Design the piece that joins a powered prosthetic leg to the plastic platform on which its wearer kneels. Heights run up from the top face of the leg's receiver.

The receiver's flange sends four M6 screws up, 13 mm beyond its face, on a 36 mm square. At 14 mm begins the platform's boss, 48 mm square. Its opening is 36 mm fore and aft by 28 mm across, with corners of 4 mm radius, and leads up to the tray's floor at 39 mm. There a plate with two M6 screws, 22 mm apart fore and aft, pulls the piece up against the boss; the screws reach 12 mm below the floor. A socket panel hangs on the rear face by two M5, 18 mm apart, at 7 mm height.

The knee puts 170 N m into the joint, bending it fore and aft, under a wearer of 80 kg. Indoor use, with sweat. Two a year.

The platform is plastic, so it should be squeezed, not threaded. That calls for a shoulder under the boss and a spigot through the opening. I mill both from one block of 7075-T6 and anodise it black against sweat.

The shoulder is 48 mm square, like the boss, and 14 mm high, so the receiver's four M6 find 13 mm of thread. Their holes miss the spigot's rounded corners by 2 mm.

The spigot measures 35.9 x 27.9 mm, which is 0.1 mm of play. It is 24 mm long and so ends 1 mm below the tray's floor. If it came flush, the screws would pull metal on metal and leave the plastic loose; with the gap they can follow it as it beds in. Two M6 threads, 13 mm deep, take them.

The panel's M5 threads enter from the rear, between the upright M6 holes, with 3.5 mm of metal to each.

The part in CadQuery (millimetres):

```python
"""Crutch post."""

import cadquery as cq

PITCH = {2: 0.4, 3: 0.5, 4: 0.7, 5: 0.8, 6: 1, 8: 1.25}
ADAPTER_SQUARE = 36
RECEIVER_TOP = 95
PLATFORM_SIDE = [(-108, 174, 12), (-108, 134, 12), (-80, 120, 20), (-23, 117, 0), (-23, 109, 0), (198, 109, 8), (208, 122, 8), (192, 173, 6)]
PLATFORM_FLOOR = 134
POST, POST_TOP, SPIGOT, SPIGOT_PLAY, SPIGOT_SHORT = 48, PLATFORM_SIDE[4][1], (36, 28), 0.1, 1  # the spigot ends short of the top of the crutch's leg socket
BACKING_SCREW_X = 11
PANEL_SCREW_Z = 9

BACKING_SCREWS = [(side * BACKING_SCREW_X, 0) for side in (-1, 1)]
PANEL_SCREWS = [(side * PANEL_SCREW_Z, (RECEIVER_TOP + POST_TOP) / 2) for side in (-1, 1)]


def tapped(d, deep):
    """The hollow of a tapped hole, down from the origin."""
    core, end = d - PITCH[d], deep + 2 * PITCH[d]
    return (
        cq.Workplane("XZ")
        .polyline([(0, 0), (d / 2, 0), (d / 2, -deep), (core / 2, -deep), (core / 2, -end), (0, -end - 0.3 * core)])
        .close()
        .revolve(360, (0, 0), (0, 1))
    )


high, top = POST_TOP - RECEIVER_TOP, PLATFORM_FLOOR - SPIGOT_SHORT - RECEIVER_TOP
spigot = (
    cq.Workplane("XY", origin=(0, 0, high))
    .rect(SPIGOT[0] - SPIGOT_PLAY, SPIGOT[1] - SPIGOT_PLAY)
    .extrude(top - high)
    .edges("|Z")
    .fillet(4)
)
post = (
    cq.Workplane("XY")
    .rect(POST, POST)
    .extrude(high)
    .edges("|Z")
    .fillet(4)
    .faces(">Z")
    .workplane(origin=(0, 0, high))
    .rarray(ADAPTER_SQUARE, ADAPTER_SQUARE, 2, 2)  # four-hole prosthetic adapter
    .hole(6)
    .union(spigot)
)
for x, y in BACKING_SCREWS:
    post = post.cut(tapped(6, 13).translate((x, y, top)))
for z, y in PANEL_SCREWS:
    post = post.cut(tapped(5, 11.5).rotate((0, 0, 0), (0, 1, 0), 90).translate((POST / 2, z, y - RECEIVER_TOP)))

result = post
```
